Design the chassis of a slide-in mains supply: 20,000 a year, for a dry cabinet. Millimetres: x from the middle, y from the front face, z from the underside.

The bay takes 73.5×40×185.
Cover: 0.8 flanges outside, down to z 29.5; M2.5 screws at z 34, y −27 and −169, right also −124, and on top at (−31.9,−4.7); rear legs at x ±29.5 to ±32.7; left top edge notched, 6.1 long back from y −47.2, −120.7 and −170.7.
Board posts: 4.2 at (−29.5,−17), (29.5,−27), (±28.2,−176); earth post 5.4 at (−10,−22).
Fan: 40×40×20 at x 14.5, z 20, holes 32 square.
Inlet: body 20×27.4 at x −17.8, z 24.5; lamp 4 at z 5.2 below.
Latch, left: rivets 2 at y −59, −71, z 17; hook y −8.5 to −16.5, z 24.5; stop x −29.6.
Handle: 2 mm pivots at y 4.4, z 20, 34 between supports about x 14.5; pull 80 N.
Contact strip: clips round an 8.9 web at y −42.4.

At this volume one folded piece of 0.8 mm galvanised DX51D from a progressive die carries everything.

The walls step in by 0.8 mm from z 27.2, so the cover's flanges lie flush with the sides. Collars drawn inward give the M2.5 screws 1.6 mm of thread, twice the sheet. Three tabs on the left wall locate the cover, and two notches in the rear of the floor take its legs.

The fan is as high as the body, so the floor has a window under it. That leaves the front plate a fold only 25 mm long. A flange inside the right wall, held by two flush rivets, ties the plate back against the handle's pull, and an 8 mm deep lip stiffens it beside the inlet. The handle's ears are lanced from the fan grille and need no extra piece. Their 6 mm folds are the spot to test at 80 N.

The inlet's slot is open at the top, so the inlet drops in. The hook's slot is open to the front, so the latch slides in.

The model, in FreeCAD:

```python
"""Tray."""

import math

import FreeCAD as App
import Part
from FreeCAD import Vector

WIDTH, LENGTH, HEIGHT = 73.5, 185, 40
SHEET, BEND_R = 0.8, 0.7
FOLD = SHEET + BEND_R
SIDE = WIDTH / 2
INSIDE = SIDE - SHEET
SEAM = 1  # walls and cover begin this far behind the front face
RELIEF = 1
JOGGLE_Z, JOGGLE_ANGLE = 27.2, 25  # the walls step in behind the cover's flanges
TAB_YS = (-47.5, -121, -171)
TAB_LENGTH = 3.7
CORNER_SCREW = (-31.9, -4.7)
CORNER_TAB_X, CORNER_TAB_Y, CORNER_TAB_Z = -28.3, -9, 37  # its tab is folded in from the left wall
SEAT_X, SEAT_ZS = -33.5, (30, 36)  # a flange of the left wall seats the inlet and shuts the front beside it
SIDE_SCREW_YS, SIDE_SCREW_Z = {-1: (-27, -169), 1: (-27, -124, -169)}, 34  # left and right
CASE_THREAD = 2.5
COLLAR = 0.8
RIVET_HOLE = 2.1
RIVET_HEAD = 3.2
RIVET_CONE = 90
RETURN_ZS, RETURN_LENGTH, RETURN_GAP = (2.5, 26), 11, 0.04  # the front plate's flange inside the right wall
RETURN_RIVETS, RETURN_HOLE = ((-7, 8), (-7, 20)), 2.4  # riveted to the wall, through holes with play for the bends
LIP_X, LIP_ZS, LIP_DEPTH = -7.5, (12, 35.5), 8  # a lip between inlet and fan carries the handle's left ear
POST_X = 32.7
LEG_X, LEG_PLAY = 29.5, 0.3  # the cover's rear legs stand in notches of the floor
FAN = 40
FAN_HOLES = 32
FAN_X, FAN_Z = 14.5, HEIGHT / 2
FAN_WINDOW, FAN_WINDOW_Y = 38.6, -21.2
FAN_SCREW_HOLE = 3.9
VENT_RADII, VENT_WIDTH, VENT_WEB, VENT_EYE = (5.8, 11.3, 16.8), 4.1, 1.4, 4.7
INLET_X, INLET_Z = -17.8, 24.5
INLET_BODY = (20, 27.4)
INLET_PLAY = 0.1
LAMP_Z = 5.2
LAMP_D = 4
LEAF, LEAF_WIDTH, LEAF_Z = 1, 11, 17
LEAF_R = 1.5  # the least that this strip bends to
LEAF_RIVET_YS = (-59, -71)
HOOK_Z = LEAF_Z + LEAF_WIDTH / 2 + LEAF_R + LEAF / 2
HOOK_SLOT_Y, HOOK_SLOT = -17.5, 2.2  # open to the front, where the latch slides in
LATCH_STOP_X = -29.6  # end of the leaf's slot in the front plate
PIVOT_Y = 4.4
EAR_X = 17
EAR_WIDTH = 6
EMI_Y, EMI_SLOT, EMI_SLOT_PITCH, EMI_WEB = -42.4, (30, 1.8), 9.3, 8.9
POSTS = ((-29.5, -17), (29.5, -27), (-28.2, -176), (28.2, -176))
STANDOFF_D = 4.2
EARTH_POST, EARTH_POST_D = (-10, -22), 5.4

RIGHT, BACK, UP = Vector(1, 0, 0), Vector(0, -1, 0), Vector(0, 0, 1)
XZ = App.Rotation(Vector(1, 0, 0), 90)  # sections seen from the front, extruded to the back
YZ = App.Rotation(Vector(1, 1, 1), 120)  # sections seen from the right, extruded to the right


def block(xs, ys, zs):
    corner = Vector(min(xs), min(ys), min(zs))
    return Part.makeBox(abs(xs[1] - xs[0]), abs(ys[1] - ys[0]), abs(zs[1] - zs[0]), corner)


def about(middle, size):
    return middle - size / 2, middle + size / 2


def bent(corners, length, origin, rotation=App.Rotation()):
    """Bent sheet, from the corners of its section's middle line."""
    points = [Vector(x, y, 0) for x, y in corners]
    normals = [Vector(a.y - b.y, b.x - a.x, 0).normalize() for a, b in zip(points, points[1:])]
    middle_r = BEND_R + SHEET / 2
    sides = []
    for offset in (-SHEET / 2, SHEET / 2):
        edges, last = [], points[0] + normals[0] * offset
        for p, m, n in zip(points[1:-1], normals, normals[1:]):
            turn = 1 if m.cross(n).z > 0 else -1
            centre = p + (m + n) * (turn * middle_r / (1 + m.dot(n)))
            reach = offset - turn * middle_r
            start, middle, end = [centre + v * reach for v in (m, (m + n).normalize(), n)]
            edges += [Part.makeLine(last, start), Part.Arc(start, middle, end).toShape()]
            last = end
        edges.append(Part.makeLine(last, points[-1] + normals[-1] * offset))
        sides.append(edges)
    right, left = sides
    first_end, last_end = [
        Part.makeLine(p - n * (SHEET / 2), p + n * (SHEET / 2))
        for p, n in ((points[0], normals[0]), (points[-1], normals[-1]))
    ]
    outline = Part.Wire([*right, last_end, *left[::-1], first_end])
    sheet = Part.Face(outline).extrude(Vector(0, 0, length))
    sheet.Placement = App.Placement(origin, rotation)
    return sheet


def on_wall(side, y, z):
    """A place on a side of the case, and the direction into the case."""
    return Vector(side * SIDE, y, z), Vector(-side, 0, 0)


COVER_SCREWS = [(Vector(*CORNER_SCREW, HEIGHT), Vector(0, 0, -1))] + [
    on_wall(side, y, SIDE_SCREW_Z) for side, ys in SIDE_SCREW_YS.items() for y in ys
]
FLUSH_RIVETS = [on_wall(-1, y, LEAF_Z) for y in LEAF_RIVET_YS]
CORNER_RIVETS = [on_wall(1, *spot) for spot in RETURN_RIVETS]
FRONT = Vector(FAN_X, 0, FAN_Z)  # the front face, on the fan's axis


def emi_slots():
    x, r = (EMI_SLOT[0] - EMI_SLOT[1]) / 2, EMI_SLOT[1] / 2
    outline = Part.Wire([
        Part.makeLine(Vector(-x, -r, 0), Vector(x, -r, 0)),
        Part.Arc(Vector(x, -r, 0), Vector(x + r, 0, 0), Vector(x, r, 0)).toShape(),
        Part.makeLine(Vector(x, r, 0), Vector(-x, r, 0)),
        Part.Arc(Vector(-x, r, 0), Vector(-x - r, 0, 0), Vector(-x, -r, 0)).toShape(),
    ])
    slot = Part.Face(outline).extrude(UP * SHEET)
    slots = Part.makeCompound([slot.translated(Vector(0, y, 0)) for y in about(EMI_Y, EMI_SLOT_PITCH)])
    return slots.cut(block(about(0, EMI_SLOT[0] - 2 * EMI_SLOT[1]), about(EMI_Y, EMI_WEB), (0, SHEET)))


def fan_vents():
    """Rings of slots between six spokes, clear of the handle's ears."""
    ear_tip = EAR_X + FOLD - PIVOT_Y - EAR_WIDTH / 2 - RELIEF
    rings = []
    for radius in VENT_RADII:
        disc = Part.makeCylinder(radius + VENT_WIDTH / 2, SHEET, FRONT, BACK)
        rings.append(disc.cut(Part.makeCylinder(radius - VENT_WIDTH / 2, SHEET, FRONT, BACK)))
    vents = Part.makeCompound(rings)
    vents = vents.cut(block(about(FAN_X, FAN), (-SHEET, 0), about(FAN_Z, VENT_WEB)))
    vents = vents.cut(block(about(FAN_X, VENT_WEB), (-SHEET, 0), about(FAN_Z, FAN)))
    vents = vents.rotated(FRONT, BACK, 45)
    x = ear_tip - RELIEF - VENT_WEB + FAN / 4
    for side in (-1, 1):
        ear_room = about(FAN_Z, EAR_WIDTH + 2 * (RELIEF + VENT_WEB))
        vents = vents.cut(block(about(FAN_X + side * x, FAN / 2), (-SHEET, 0), ear_room))
    vents = vents.fuse(Part.makeCylinder(VENT_EYE / 2, SHEET, FRONT, BACK))
    return vents, ear_tip


mid, lower, upper = SHEET / 2, SIDE - SHEET / 2, INSIDE - SHEET / 2
joggle_top = JOGGLE_Z + SHEET / math.tan(math.radians(JOGGLE_ANGLE))
wall = [(lower, mid), (lower, JOGGLE_Z), (upper, joggle_top), (upper, HEIGHT)]
window, slot = about(FAN_X, FAN_WINDOW), about(INLET_X, INLET_BODY[0] + 2 * INLET_PLAY)
corner, return_x, sill = FOLD + RELIEF, INSIDE - RETURN_GAP, INLET_Z - INLET_BODY[1] / 2
vents, ear_tip = fan_vents()

# floor and walls, with three tabs standing up on the left
tray = bent([(-x, z) for x, z in wall[::-1]] + wall, LENGTH - SEAM, Vector(0, -SEAM, 0), XZ)
tray = tray.cut(block((-SIDE, SIDE), (0, -LENGTH), (HEIGHT - FOLD, HEIGHT)))
for y in TAB_YS:
    tray = tray.fuse(block(about(-upper, SHEET), (y, y - TAB_LENGTH), (HEIGHT - FOLD, HEIGHT)))
tray = tray.cut(block((-SIDE, SIDE), (0, -corner), (0, corner)))
tray = tray.cut(block(window, (0, FAN_WINDOW_Y), (0, SHEET)))
for side in (-1, 1):
    notch = (side * (LEG_X - LEG_PLAY), side * (POST_X + LEG_PLAY))
    tray = tray.cut(block(notch, (-LENGTH, SHEET - LENGTH), (0, SHEET)))
tray = tray.cut(emi_slots())
for x, y in POSTS:
    tray = tray.cut(Part.makeCylinder(STANDOFF_D / 2, SHEET, Vector(x, y, 0)))
tray = tray.cut(Part.makeCylinder(EARTH_POST_D / 2, SHEET, Vector(*EARTH_POST, 0)))

# front plate, folded up beside the fan
fold = [(-corner, mid), (-mid, mid), (-mid, corner)]
tray = tray.fuse(bent(fold, window[0] - LATCH_STOP_X, Vector(LATCH_STOP_X, 0, 0), YZ))
tray = tray.fuse(block((LATCH_STOP_X, return_x - FOLD), (-SHEET, 0), (corner, HEIGHT)))
tray = tray.fuse(block((window[0] + RELIEF, window[1]), (-SHEET, 0), (0, corner)))
tray = tray.fuse(block((return_x - FOLD, SIDE), (-SHEET, 0), (RETURN_ZS[1] + RELIEF, HEIGHT)))
tray = tray.cut(block((return_x - corner, return_x), (-SHEET, 0), (RETURN_ZS[1], RETURN_ZS[1] + RELIEF)))
tray = tray.cut(block((LATCH_STOP_X, slot[1]), (-SHEET, 0), (sill, HEIGHT)))
tray = tray.cut(vents)
for x in about(FAN_X, FAN_HOLES):
    for z in about(FAN_Z, FAN_HOLES):
        tray = tray.cut(Part.makeCylinder(FAN_SCREW_HOLE / 2, SHEET, Vector(x, 0, z), BACK))
tray = tray.cut(Part.makeCylinder(LAMP_D / 2, SHEET, Vector(INLET_X, 0, LAMP_Z), BACK))

# the handle's ears, lanced out of the grille
for side in (-1, 1):
    opening = (FAN_X + side * (ear_tip - RELIEF), FAN_X + side * (EAR_X + FOLD + RELIEF / 2))
    tray = tray.cut(block(opening, (-SHEET, 0), about(FAN_Z, EAR_WIDTH + 2 * RELIEF)))
    x = FAN_X + side * (EAR_X + mid)
    ear = bent(
        [(x + side * 2 * RELIEF, -mid), (x, -mid), (x, PIVOT_Y)],
        EAR_WIDTH,
        Vector(0, 0, FAN_Z - EAR_WIDTH / 2),
    )
    pivot = Vector(x - mid, PIVOT_Y, FAN_Z)
    bottom, top = pivot - UP * (EAR_WIDTH / 2), pivot + UP * (EAR_WIDTH / 2)
    tip = pivot - BACK * (EAR_WIDTH / 2)
    round_end = Part.Wire([Part.Arc(bottom, tip, top).toShape(), Part.makeLine(top, bottom)])
    ear = ear.fuse(Part.Face(round_end).extrude(RIGHT * SHEET))
    ear = ear.cut(Part.makeCylinder(RIVET_HOLE / 2, SHEET, pivot, RIGHT))
    tray = tray.fuse(ear)

# lip and return flange
tray = tray.cut(block((slot[1], LIP_X + FOLD), (-SHEET, 0), (sill, LIP_ZS[1] + RELIEF)))
lip = [(LIP_X + corner, -mid), (LIP_X + mid, -mid), (LIP_X + mid, -LIP_DEPTH)]
tray = tray.fuse(bent(lip, LIP_ZS[1] - LIP_ZS[0], Vector(0, 0, LIP_ZS[0])))
flange = [(return_x - corner, -mid), (return_x - mid, -mid), (return_x - mid, -RETURN_LENGTH)]
tray = tray.fuse(bent(flange, RETURN_ZS[1] - RETURN_ZS[0], Vector(0, 0, RETURN_ZS[0])))

# the left wall's front end: hook slot, inlet seat and corner tab
seat = [(-upper, -corner), (-upper, -mid), (SEAT_X, -mid)]
tab = [(-upper, CORNER_TAB_Z), (-upper, HEIGHT - SHEET - mid), (CORNER_TAB_X, HEIGHT - SHEET - mid)]
tray = tray.cut(block((-SIDE, -INSIDE), (0, HOOK_SLOT_Y), about(HOOK_Z, HOOK_SLOT)))
tray = tray.cut(block((-SIDE, SEAT_X), (0, -corner), (HOOK_Z, HEIGHT)))
tray = tray.cut(block((-SIDE, SEAT_X), (0, CORNER_TAB_Y - RELIEF), (CORNER_TAB_Z, HEIGHT)))
tray = tray.fuse(bent(seat, SEAT_ZS[1] - SEAT_ZS[0], Vector(0, 0, SEAT_ZS[0])))
tray = tray.fuse(block((SEAT_X, slot[0]), (-SHEET, 0), (sill + RELIEF / 2, HEIGHT)))
tray = tray.fuse(bent(tab, -CORNER_TAB_Y - SEAM, Vector(0, -SEAM, 0), XZ))

# rivet holes and tapped collars
for y, z in RETURN_RIVETS:
    tray = tray.cut(Part.makeCylinder(RETURN_HOLE / 2, SHEET, Vector(return_x - SHEET, y, z), RIGHT))
cone_depth = RIVET_HEAD / 2 / math.tan(math.radians(RIVET_CONE / 2))
for place, inward in FLUSH_RIVETS + CORNER_RIVETS:
    tray = tray.cut(Part.makeCylinder(RIVET_HOLE / 2, SHEET, place, inward))
    tray = tray.cut(Part.makeCone(RIVET_HEAD / 2, 0, cone_depth, place, inward))
for place, inward in COVER_SCREWS:
    screw = place + inward * SHEET
    tray = tray.fuse(Part.makeCylinder((CASE_THREAD + SHEET) / 2, SHEET + COLLAR, screw, inward))
    tray = tray.cut(Part.makeCylinder(CASE_THREAD / 2, SHEET + COLLAR, screw, inward))

result = tray.removeSplitter()
Part.show(result)
```
